The foot of a fixed, hardened 2.5 mm gear pin has to be held in an aluminium deck 2.2 mm thick. At stall the pin pushes sideways here with up to 400 N. It must stay put without glue, and nothing may come through the deck's underside, where the motor lies.

Taking the deck's top as zero, the first gear on the pin starts at 0.25 mm. It turns in grease at up to 4,730 rpm and may rest on whatever holds the pin, but must not touch the deck. The pin has a 0.3 mm chamfer at its end. 10,000 a year.

Straight in the aluminium, the small pin would press hard on a soft wall, and the gear would rub on the deck. A phosphor bronze bush solves both: it spreads the load and gives the gear a face to run on.

It is turned to 3.83 mm, 0.03 mm tight in a 3.8 mm seat. The 2 mm length sits 1.8 mm deep, which keeps 0.4 mm of deck beneath it, and stands 0.2 mm proud, leaving the gear 0.05 mm of float. Allowing for lead-ins, 1.2 mm of it bears on the aluminium: 400 / (3.8 × 1.2) = 88 MPa.

The bore is reamed to 2.48 mm, 0.02 mm under the pin, before the bush goes in. The tight seat then closes it by about 0.015 mm more, so the pin is pressed in some 0.035 mm tight. It opens in a 0.3 mm lead-in at the top, and the outside tapers at the foot to start straight in its seat.

The model, in CadQuery:

```python
"""Deck bush. The tapered end, at z = 0, goes into the seat; the other end leads the pin in, and takes the gear's thrust."""

from math import radians, tan
import cadquery as cq

LEAD_IN = 0.3
LEAD_IN_ANGLE = 30
FLARE = LEAD_IN * tan(radians(LEAD_IN_ANGLE))
PIN_D = 2.5
PIN_PRESS = 0.02
BUSH_PLAY = 0.015
ARBOR_D = 2
BUSH_PRESS = 0.03
BUSHES = {"deck": (PIN_D - PIN_PRESS, 3.8, 2), "cover": (PIN_D + BUSH_PLAY, 3.8, 3), "idler": (ARBOR_D, 3.3, 2)}  # bore, seat, length

kind = "deck"

bore, d, length = BUSHES[kind]
r = (d + BUSH_PRESS) / 2
bush = (
    cq.Workplane("XZ")
    .polyline([
        (bore / 2, 0),
        (r - FLARE / 2, 0),
        (r, LEAD_IN),
        (r, length),
        (bore / 2 + FLARE, length),
        (bore / 2, length - LEAD_IN),
    ])
    .close()
    .revolve(360, (0, 0), (0, 1))
)

result = bush
```
